This lengthwise rail under an ironing board guides one end of the sliding leg axle and hinges the other leg pair. Measure from the heel edge and down from the deck. The slide is 28 mm long, 31.6 mm high and 10 mm deep; its axle runs 25.5 mm down, from 859 mm (folded) to 540 mm, where it must stop. A 6 mm hinge rivet sits at 70 mm, also 25.5 mm down. The stand, with a 9.5 mm hinge tube, comes in from below during assembly. Cross channels 8.5 mm high pass just under the top, 20 mm wide at 290 mm and 40 mm wide at 462 mm. A 6.35 mm release shaft passes at 472 mm, 12.8 mm down; a hard squeeze presses it downward with about 220 N. The web's outer face stands 72 mm from the board's middle, and the rail's ends are welded to the rim, a 9.5 mm square tube just under the deck, whose inner side the web meets at 10 mm and 1040 mm. The cover's hem passes beneath the rim and reaches 35 mm in from the edge. The slide brings up to 90 N, the hinge 220 N. Yearly need: 200,000.

A channel does both jobs: its flanges carry the slide and its web stops it sideways. I blank and fold it from 0.76 mm DC01, 34 mm high with 12 mm flanges, which leaves the slide 0.9 mm of height to spare, some of it for the powder coat. The hinge rivet's 220 N bears on the web with 220 / (6 × 0.76), about 48 MPa.

The stop is a tab lanced from the web, 7.5 mm deep, so it costs no extra piece. Two gaps in the lower flange, 31 and 12.5 mm long, let slide and hinge tube in from below. Both lie 38 mm noseward of the folded positions, so once the hinge rivet is in, the slide never reaches its gap.

The shaft's window is 24 mm long, so that its bent end can pass, and its lower edge is 16.2 mm down, 0.2 mm under the shaft, ready to take a hard squeeze. At the ends only an 8.5 mm tongue goes on to the rim, which clears the hem.

The model, in CadQuery:

```python
"""Right rail. y = 0 is the heel edge, with the nose toward -y; z = 0 is the deck's underside; x = 0 is the web's outer face, rail_x from the board's middle."""

import cadquery as cq
from math import acos, atan2, cos, degrees, hypot, radians, sin, sqrt, tan

top_l, top_w = 1100, 330
top_corners = [(160, 0, 97), (top_w / 2, -250, 2500), (top_w / 2, -755, 900), (90, -1036, 130)]  # x, y, radius, heel to nose
nose_r, nose_angle = 74, 42
rim = 9.525
deck_t = 2
felt_t = 7
cloth_t = 0.5
hem = 35
hem_room = 5
leg_d = 19.05
pivot_y = -478
outer_upper, outer_lower, inner_lower = 408, 720, 672  # pivot to hinge, and pivot to the feet; the longer pair reaches under the nose
cap_d = 22.5
axle_z = -25.5
cross_d = 9.525
sleeve_d = 14.287
rivet_hole = 6.5
play = 0.4
weld_play = 0.1
full_height = 915  # the working heights run from 730 to this
rail_x, rail_h, rail_w, rail_t = 72, 34, 12, 0.76
tongue_h, rail_tapers = 8.5, (25, 3)  # the ends clear the cover's hem and the folded legs
entry, gate_z = 38, -32  # the legs enter this far toward the nose, through gates in the lower flanges
tab_h, stop_l, lance, relief = 7.5, 16, 1.5, 0.8
slide_l = 28
brace_w = 40
brace_h = 8.5
heel_y = -290
heel_w = 20
rod_d = 7.938
plate_t = 1.9
plate_hole = 8.3
hook_back = 13
lever_d = 6.35
lever_in = 10
finger_l = 16
finger_lean = -12
finger_gap = 4.5
lever_shift = 12
clip_bore = 6.8
inner_upper = outer_upper * inner_lower / outer_lower  # the pivot divides both pairs alike, so the top stays level
uppers = (outer_upper, inner_upper)
cover_z = deck_t + felt_t + cloth_t
folded = (leg_d + sleeve_d) / 2 * outer_upper / sum(uppers)  # the pivot's depth under the axles when the outer legs lie on the sleeves
raised = (full_height - cover_z + axle_z - cap_d / 4) * outer_upper / (outer_upper + outer_lower)
hinge_y, axle_y = pivot_y + sqrt(outer_upper**2 - folded**2), pivot_y - sqrt(inner_upper**2 - folded**2)
stroke = hinge_y - axle_y - sum(sqrt(upper**2 - raised**2) for upper in uppers)
stop_y = axle_y + stroke + slide_l / 2
tab_window = relief + tab_h + lance
gates = [(hinge_y - entry, cross_d + 3), (axle_y - entry, slide_l + 3)]
brace_z = -rail_t - brace_h
plate_y = pivot_y + hook_back  # where the height lock's plate rocks on the wider cross channel
cock = degrees(acos(rod_d / hypot(plate_hole, plate_t)) - atan2(plate_t, plate_hole))  # the plate's tilt when its hole grips the lock's rod
lever_z = brace_z - play - lever_d / 2

# Where the edge of the release shaft's bent end that pushes the lock's plate lies from the shaft's axis.
lean = radians(finger_lean)
finger_tip_y = lever_d / 2 * cos(lean) + finger_l * sin(lean)
finger_tip_z = lever_d / 2 * sin(lean) - finger_l * cos(lean)

lever_y = plate_y - finger_gap + (lever_z + finger_tip_z - brace_z) * tan(radians(cock)) - finger_tip_y
brace_y0 = lever_y - lever_in
brace_windows = [(heel_y, heel_w + 2 * weld_play), (brace_y0 + brace_w / 2, brace_w + 2 * weld_play)]  # in the rails' webs: y, width
lever_window = (lever_y + lever_shift - finger_l - 4 * play, lever_y + lever_shift + lever_d, lever_z - clip_bore / 2)  # from y, to y, down to z: level with the bore of the clips that hold the shaft


def rounded(corners):
    """A face through corners (x, y, radius)."""
    face = cq.Face.makeFromWires(cq.Wire.makePolygon([cq.Vector(x, y, 0) for x, y, _ in corners], close=True))
    for x, y, r in corners:
        corner = min(face.Vertices(), key=lambda v: hypot(v.X - x, v.Y - y))
        face = face.fillet2D(r, [corner])
    return face


def top_polygon():
    nose = (0, -top_l - nose_r / sin(radians(nose_angle)) + nose_r, nose_r)
    return [*top_corners, nose, *[(-x, y, r) for x, y, r in top_corners[::-1]]]


def outline(inset):
    """The face inside a line that far inside the rim's outer edge."""
    edge = rounded(top_polygon()).outerWire()
    return cq.Face.makeFromWires(edge.offset2D(-inset)[0])


def rail_ends(inset=rim):
    """Where the web meets the inside of the rim, or another line inside the edge; nose first."""
    line = cq.Edge.makeLine(cq.Vector(rail_x, 0, 0), cq.Vector(rail_x, -top_l, 0))
    return sorted(v.Y for v in line.intersect(outline(inset)).Vertices())


def rail_end_cuts():
    """What is cut from the web's ends, as (y, z)."""
    return [[(y - s, -tongue_h), (step, -tongue_h), (step + s * taper, gate_z), (step + s * taper, -2 * rail_h), (y - s, -2 * rail_h)]
            for y, step, s, taper in zip(rail_ends(), rail_ends(hem + hem_room), (1, -1), rail_tapers)]


def window(y, width, top, height, depth):
    """A cutter centred on y, reaching down from top and in from the web's outside."""
    return cq.Workplane("YZ").center(y, top - height / 2).rect(width, height).extrude(-depth)


y0, y1 = rail_ends()

# the channel, open toward -x
inside = (
    cq.Workplane(origin=(-rail_w, y0, rail_t - rail_h))
    .box(rail_w - rail_t, y1 - y0, rail_h - 2 * rail_t, centered=False)
    .edges(">X and |Y").fillet(rail_t)
)
rail = (
    cq.Workplane(origin=(-rail_w, y0, -rail_h))
    .box(rail_w, y1 - y0, rail_h, centered=False)
    .edges(">X and |Y").fillet(2 * rail_t)
    .cut(inside)
)

# the ends, the gates, the hinge's rivet hole and the window the stop is bent from
for cut in rail_end_cuts():
    rail = rail.cut(cq.Workplane("YZ").polyline(cut).close().extrude(-2 * rail_w))
for y, length in gates:
    rail = rail.cut(window(y, length, gate_z, rail_h, 2 * rail_w))
rail = rail.cut(cq.Workplane("YZ").center(hinge_y, axle_z).circle(rivet_hole / 2).extrude(-2 * rail_w))
window_z = -rail_h / 2 - 2 * rail_t - relief
rail = rail.cut(window(stop_y + stop_l / 2, stop_l + 2 * lance, window_z + tab_window, tab_window, 2 * rail_w))

# the windows for the braces and the lever
for y, width in brace_windows:
    rail = rail.cut(window(y, width, 0, weld_play - brace_z, 2 * rail_t))
start, end, z = lever_window
rail = rail.cut(window((start + end) / 2, end - start, 0, -z, 2 * rail_t))

# the stop, a tab bent square from the web
tab_inside = (
    cq.Workplane(origin=(-tab_h, stop_y, window_z))
    .box(tab_h - rail_t, stop_l, rail_t + relief, centered=False)
    .edges(">X and >Z and |Y").fillet(rail_t)
)
tab = (
    cq.Workplane(origin=(-tab_h, stop_y, window_z))
    .box(tab_h, stop_l, 2 * rail_t + relief, centered=False)
    .edges(">X and >Z and |Y").fillet(2 * rail_t)
    .cut(tab_inside)
)

result = rail.union(tab)
```
